Design the body of a two-finger robot hand, two a year. Datum: midway between the finger pivots, on the face of the servo's horn; x across, y up to the wrist, z forward, mm.

The servo turns the finger at x = -13.5. Its horn is 21 across. The case spans x -26 to 24.5, y ±17.8, z -39 to -3.5, with M2.5 threads in its front at x = 5.5 and 17.5, y = ±12. It goes in from behind. Its plug faces up at x = 5.5, z = -30. The other finger swings on a 4 mm pin at x = 13.5. Both fingers move just in front of z = 0.

The wrist's bracket lies flat on y = 24, with holes for M3 at x = ±14.5, z = -12.5 ± 8. A front cover, which reaches to z = 16, hangs from screws of 2.2 mm at x = ±26, z = 6. A 2 mm lid, screwed to the servo's back, closes the rear. The hand holds 0.5 kg, 111 below the pivots, also when stretched out level.

The palm is a box round the servo with a strong top. I sinter it in PA12 and paint it; box, bulkhead and brim come out as one piece.

The box is 66 wide with 3 mm walls and open at the rear, where the servo enters. Its front is a 3 mm bulkhead that ends at z = -0.5, half a millimetre behind the fingers. It has a 22.5 hole for the horn and a 4.1 hole for the pin. The four servo screws sink 1.5 into it, so that their heads stay below its face, clear of the fingers.

The brim on top is 74 x 58 and 4 thick. Held level, the bottle pulls with 4.9 N x 0.135 m = 0.66 N m on the bracket's screws. Over their 16 mm spacing that is about 21 N each, so they run in metal inserts and not in the nylon. A 13 x 8 window lets the servo's plug in from above, and two holes take the front cover's screws.

The part in FreeCAD (millimetres):

```python
"""Palm, on the brief's axes. The name UP stands for +z, which is forward on the hand, and FRONT for -y, which is down to the fingertips."""

import math

import FreeCAD as App
import Part
from FreeCAD import Vector

LEAD_IN = 0.4  # chamfer where one piece enters another
CLEAR = {2: 2.4, 2.2: 2.5, 2.5: 2.9, 2.9: 3.3, 3: 3.4, 4: 4.5}  # clearance holes
SMALL = dict(t=35.5, horn=21, face=21.25, across=24, rows=(19, 31), plug=19)
PLUG_OFF = -9
HAND_FORK_HOLES = (29, 16)
PIVOT_DROP, PIVOT_AHEAD = 24, 12.5
PALM_W, PALM_LOW, PALM_R, PALM_FRONT, PALM_WALL = 66, -23.5, 12, 16, 3
BRIM_W, BRIM_T = 74, 4
PALM_BACK = -SMALL["face"] - SMALL["t"] / 2
PALM_SCREW_X, PALM_SCREW_Z, PALM_LID_T = 26, 6, 2
MODULE = 2.25
TEETH = 12
PIVOT_X = MODULE * TEETH / 2
UP = Vector(0, 0, 1)
DOWN = Vector(0, 0, -1)
FRONT = Vector(0, -1, 0)
SIDES = (1, -1)


def corners(size):
    return [(i * size[0] / 2, j * size[1] / 2) for j in SIDES for i in SIDES]


def around(middle, size):
    return middle - size / 2, middle + size / 2


def block(x, y, z):
    """A box between three pairs of coordinates."""
    return Part.makeBox(x[1] - x[0], y[1] - y[0], z[1] - z[0], Vector(x[0], y[0], z[0]))


def rods(d, length, points, way=UP):
    """Cylinders that start at the points and run that way."""
    return [Part.makeCylinder(d / 2, length, Vector(*point), way) for point in points]


def bores(d, depth, points, way=DOWN):
    """Holes with a lead-in at the mouth."""
    mouths = [Part.makeCone(d / 2 + LEAD_IN, d / 2 - 0.1, LEAD_IN + 0.1, Vector(*point), way) for point in points]
    return mouths + rods(d, depth, points, way)


def on(z, points):
    return [(x, y, z) for x, y in points]


def case_holes(servo):
    return [(side * servo["across"] / 2, y) for y in servo["rows"] for side in SIDES]


HAND_SERVO_SCREWS = [(y - PIVOT_X, x) for x, y in case_holes(SMALL)]
BRIM = PIVOT_DROP - BRIM_T
PALM_FORK_SCREWS = [(x, PIVOT_DROP, z - PIVOT_AHEAD) for x, z in corners(HAND_FORK_HOLES)]
PALM_COVER_SCREWS = [(side * PALM_SCREW_X, PIVOT_DROP, PALM_SCREW_Z) for side in SIDES]
BULKHEAD = SMALL["t"] / 2 - SMALL["face"]


def palm_outline(inset=0):
    x, low, r = PALM_W / 2 - inset, PALM_LOW + inset, PALM_R - inset
    s = r * (1 - math.sqrt(0.5))  # from the sharp corner to the middle of its arc

    def p(px, py):
        return Vector(px, py, PALM_BACK)

    edges = [
        Part.LineSegment(p(-x, BRIM), p(-x, low + r)),
        Part.Arc(p(-x, low + r), p(-x + s, low + s), p(-x + r, low)),
        Part.LineSegment(p(-x + r, low), p(x - r, low)),
        Part.Arc(p(x - r, low), p(x - s, low + s), p(x, low + r)),
        Part.LineSegment(p(x, low + r), p(x, BRIM)),
        Part.LineSegment(p(x, BRIM), p(-x, BRIM)),
    ]
    return Part.Face(Part.Wire([edge.toShape() for edge in edges]))


palm = palm_outline().extrude(UP * (BULKHEAD + PALM_WALL - PALM_BACK))
palm = palm.cut(palm_outline(PALM_WALL).extrude(UP * (BULKHEAD - PALM_BACK)))

brim = block(around(0, BRIM_W), (BRIM, PIVOT_DROP), (PALM_BACK - PALM_LID_T, PALM_FRONT + 1))
brim = brim.makeFillet(4, [e for e in brim.Edges if abs(e.Length - BRIM_T) < 1e-6])
palm = palm.fuse(brim).removeSplitter()

cuts = bores(SMALL["horn"] + 1.5, PALM_WALL, [(-PIVOT_X, 0, BULKHEAD)], UP)
cuts += bores(4.1, PALM_WALL, [(PIVOT_X, 0, BULKHEAD + PALM_WALL)])
cuts += rods(CLEAR[2.5], PALM_WALL, on(BULKHEAD, HAND_SERVO_SCREWS))
cuts += rods(5.2, PALM_WALL, on(BULKHEAD + PALM_WALL / 2, HAND_SERVO_SCREWS))
cuts += rods(4, BRIM_T + 1, PALM_FORK_SCREWS, FRONT)
cuts += rods(CLEAR[2.2], BRIM_T, PALM_COVER_SCREWS, FRONT)
cuts.append(block(around(SMALL["plug"] - PIVOT_X, 13), (BRIM, PIVOT_DROP), around(PLUG_OFF - SMALL["face"], 8)))  # window over the servo's plug
for tool in cuts:
    palm = palm.cut(tool)

result = palm.removeSplitter()
Part.show(result)
```
